- Locks a drone's unfolded arm by hand, without play, and carries its bending across the hinge.
- Stations run outward from the hinge pin. The two hinge halves close into one nose round a 40 mm tube.
- Nose thread: right-hand, trapezoidal, 6 mm pitch, 60 degrees included, 49 mm over crests, 45.2 mm at the root, groove floor 2.6 mm wide, stations 17 to 51.
- Nose cone: 45 mm at station 54, down to 43 mm at 66.
- To unlock, it must slide back along the plain tube. Nothing may reach inboard of station 13.
- Load: 167 N upward at station 360.
- Gloved, wet hands; grit and chemicals.
- The maker has no unscrewing moulds. 8,000 a year.

A nut with an inside cone does both jobs: the thread pulls it inboard, and the cone squeezes the two halves onto the tube. The cone matches the nose, 2 mm of diameter in 12 mm, and contact starts with 4 mm of travel left to take up play and wear.

It is moulded in PA6-GF30 with cone and grip finished. Since the mould can't unscrew, the bore and thread are turned afterwards. A 49.8 mm run-out groove gives the tool room to stop. The thread has 0.3 mm of radial clearance at crest and root, for grit.

The groove is the weakest section, with 2 mm of wall under the flutes. It sees 167 N x 313 mm = 52 N m, over 4,060 mm3, or 13 MPa.

Thirty flutes on a 56 mm body give wet gloves a hold. The 62 mm length ends in a 40.4 mm lip that guides the sleeve along the tube.

The model, in build123d:

```python
"""Lock sleeve. z = 0 is its inboard mouth, at station 17 when the cones first touch; z runs outboard."""

import math
from build123d import *

DRAFT = 1
RIB_DRAFT = 0.6
NOSE_D, NOSE_TIP_D, NOSE_TAPER, NOSE_END = 45, 43, 54, 66
THREAD_PITCH = 6
THREAD_ANGLE = 60
SLEEVE_D, SLEEVE_END_D, SLEEVE_L, SLEEVE_GRIP, SLEEVE_LIP, SLEEVE_FLUTES = 56, 47, 62, 40, 55, 30
SLEEVE_BORE, SLEEVE_THREAD_D, SLEEVE_FLAT, SLEEVE_LIP_BORE = 45.8, 49.6, 1.6, 40.4
SLEEVE_RELIEF, SLEEVE_RELIEF_D = (30, 40), 49.8  # run-out of the turned thread
SLEEVE_LOCKED = 17


def slope(height, angle=DRAFT):
    return abs(height) * math.tan(math.radians(angle))


def outline(points, plane=Plane.XY):
    return Face(Wire.make_polygon([plane.from_local_coords((a, b, 0)) for a, b in points]))


def rod(d, start, end, angle=0):
    """A cylinder between two points; with a draft angle it narrows toward the end."""
    way = Vector(end) - Vector(start)
    seam = Vector(1, 0, 0) if abs(way.Z) > 0.7 * way.length else Vector(0, 0, -1)
    plane = Plane(start, x_dir=seam - seam.project_to_line(way), z_dir=way)
    return Solid.make_cone(d / 2, d / 2 - slope(way.length, angle), way.length, plane) if angle else Solid.make_cylinder(d / 2, way.length, plane)


def hole(d, start, end, angle=0):
    add(rod(d, start, end, angle), mode=Mode.SUBTRACT)


def thread_turn(narrow_d, narrow_w, wide_d, z, pitch=THREAD_PITCH):
    """One right-hand turn of a trapezoidal ridge or groove, which starts at height z."""
    wide_w = narrow_w + slope(wide_d - narrow_d, THREAD_ANGLE / 2)
    section = outline([(narrow_d / 2, z - narrow_w / 2), (wide_d / 2, z - wide_w / 2), (wide_d / 2, z + wide_w / 2), (narrow_d / 2, z + narrow_w / 2)], Plane.XZ)
    return Solid.sweep(section, Wire([Edge.make_helix(pitch, pitch, narrow_d / 2, center=(0, 0, z))]), is_frenet=True)


moulded = False

cone_start = NOSE_TAPER - SLEEVE_LOCKED
cone_end = (NOSE_D - (NOSE_D - NOSE_TIP_D) * (SLEEVE_LIP - cone_start) / (NOSE_END - NOSE_TAPER)) / 2
r, lean = SLEEVE_D / 2, slope(SLEEVE_GRIP, RIB_DRAFT)
mouth = NOSE_D / 2 + slope(cone_start, 0.55)
with BuildPart() as sleeve:
    revolve(outline([(mouth + 1, 0), (r, 0), (r - lean, SLEEVE_GRIP + 1), (SLEEVE_END_D / 2 + 0.3, SLEEVE_LIP + 1), (SLEEVE_END_D / 2, SLEEVE_L - 1), (SLEEVE_END_D / 2 - 1, SLEEVE_L), (SLEEVE_LIP_BORE / 2, SLEEVE_L),
                     (SLEEVE_LIP_BORE / 2 + 0.1, SLEEVE_LIP + 1), (cone_end, SLEEVE_LIP), (NOSE_D / 2, cone_start), (mouth, 1)], Plane.XZ))
    flute = rod(3.6, (r + 1.1, 0, 3), (r + 1.1 - 1.3 * lean, 0, SLEEVE_GRIP + 8))
    add([flute.rotate(Axis.Z, (k + 0.5) * 360 / SLEEVE_FLUTES) for k in range(SLEEVE_FLUTES)], mode=Mode.SUBTRACT)
    if not moulded:
        hole(SLEEVE_BORE, (0, 0, 0), (0, 0, SLEEVE_RELIEF[0]))
        hole(SLEEVE_RELIEF_D, (0, 0, SLEEVE_RELIEF[0]), (0, 0, SLEEVE_RELIEF[1]))
        for k in range(-1, 6):
            add(thread_turn(SLEEVE_THREAD_D, SLEEVE_FLAT, SLEEVE_BORE - 0.6, k * THREAD_PITCH), mode=Mode.SUBTRACT)

result = sleeve.part
```
